This seal keeps wash water out of a robot's camera head, between a plastic rim and a flat 3 mm back panel. The two stand 2 mm apart when screwed up. From the middle of the bottom edge, the head's outline is 283 mm wide at the foot, 266 mm at a height of 82 mm and 204 mm at the top, 164 mm up, with 8 mm corner radii. The rim is a band 16 mm wide along the sides and the top. Eight M4 screws pass through at x = ±131, ±125, ±100 and ±36 mm, at heights of 11, 75, 145 and 155 mm. Below, head and panel stand on a separate flat seal. The house is dusty and full of ammonia, and the panel comes off for service. 60 a year.

A plastic panel held by eight small screws along its rim cannot squeeze solid rubber evenly, so the gasket is soft closed-cell foam. It is 3 mm thick and is pressed to 2 mm. That third of squeeze takes up some waviness in rim and panel, while the closed cells keep water from soaking through. Along the rim nothing solid stops the panel at 2 mm, and an M4 screw can crush the foam much further. The screws are therefore tightened in turn, a little at a time, and only until the gap is 2 mm all round.

It is laser cut from sheet in one piece, so there is no joint at the upper corners. The band follows the rim's full 16 mm, with 4.5 mm holes for the screws, 9 mm in from the outer edge. Foam therefore lies on both sides of each screw. The screws are no more than about 75 mm apart.

The shape is an arch, open at the bottom. Its two ends finish level with the head's foot, where they meet the flat seal below, so the corner between the two seals has no gap.

CAD program (CadQuery, mm):

```python
"""Head gasket, in the robot's coordinates: the middle of its bottom edge is at x = 0, z = 951, and the sheet is drawn from y = -340 to -337, at the head's rear edge. Fitted, it lies 6 mm (HEAD_RIM_T) further back, behind the rim."""

import cadquery as cq

SIDES = (1, -1)
CLEARANCE = {3: 3.4, 4: 4.5, 5: 5.5, 6: 6.6, 8: 9, 10: 10.5}
FOAM_T = 3  # a foam gasket, free
TOWER_TOP = 945
TOWER_SEAM = -328
HEAD_FOOT = 951
HEAD_TOP = 1112
HEAD_BACK = TOWER_SEAM - 12
HEAD_R = 8
SCALP = ((0, -395, HEAD_TOP), (0, -0.06, 1))  # sloped for its forming tool
JAW = [((0, -459, TOWER_TOP), (0, -1, -0.22)), ((139, -400, TOWER_TOP), (1, -0.05, 0.1))]
TEMPLE = [((129, -400, 1036), (1, -0.05, 0.38)), SCALP, ((0, -508, 1078), (0, -0.7, 1))]
HEAD_RIM_W, RIM_SCREW_IN, RIM_SCREW_Z, RIM_SCREW_X = 16, 9, (962, 1026, 1096), 36


def facet_line(facet, inset=0):
    """The line a * x + b * z = c where a facet, moved inward by inset, meets the head's back."""
    point, out = cq.Vector(*facet[0]), cq.Vector(*facet[1]).normalized()
    return out.x, out.z, out.dot(point) - inset - out.y * HEAD_BACK


def corner(one, two):
    """The point (x, z) where two lines cross."""
    (a, b, c), (d, e, f) = one, two
    det = a * e - b * d
    return (c * e - b * f) / det, (a * f - c * d) / det


def on_head_back(facet, inset, x=None, z=None):
    """The two places on the head's back, left and right, inset from the edge that a facet gives."""
    given = (1, 0, x) if z is None else (0, 1, z)
    px, pz = corner(facet_line(facet, inset), given)
    return [(s * px, pz) for s in SIDES]


rim_screws = [p for facet, where in (*((JAW[1], {"z": z}) for z in RIM_SCREW_Z[:2]), (TEMPLE[0], {"z": RIM_SCREW_Z[2]}), (SCALP, {"x": RIM_SCREW_X})) for p in on_head_back(facet, RIM_SCREW_IN, **where)]


def head_section(thickness, inset=0, foot=HEAD_FOOT):
    """The head's section at its rear edge, as a sheet."""
    jaw, temple, scalp = (facet_line(facet, inset) for facet in (JAW[1], TEMPLE[0], SCALP))
    half = [corner(jaw, (0, 1, foot)), corner(jaw, temple), corner(temple, scalp)]
    return (
        cq.Workplane("XZ", origin=(0, HEAD_BACK, 0))
        .polyline(half + [(-x, z) for x, z in half[::-1]])
        .close()
        .extrude(-thickness)
        .edges("|Y and (not <Z)")
        .fillet(HEAD_R)
    )


thickness = FOAM_T
hole = CLEARANCE[4]

holes = (
    cq.Workplane("XZ", origin=(0, HEAD_BACK, 0))
    .pushPoints(rim_screws)
    .circle(hole / 2)
    .extrude(-thickness)
)

result = (
    head_section(thickness)
    .cut(head_section(thickness, HEAD_RIM_W, HEAD_FOOT - 1))
    .cut(holes)
)
```
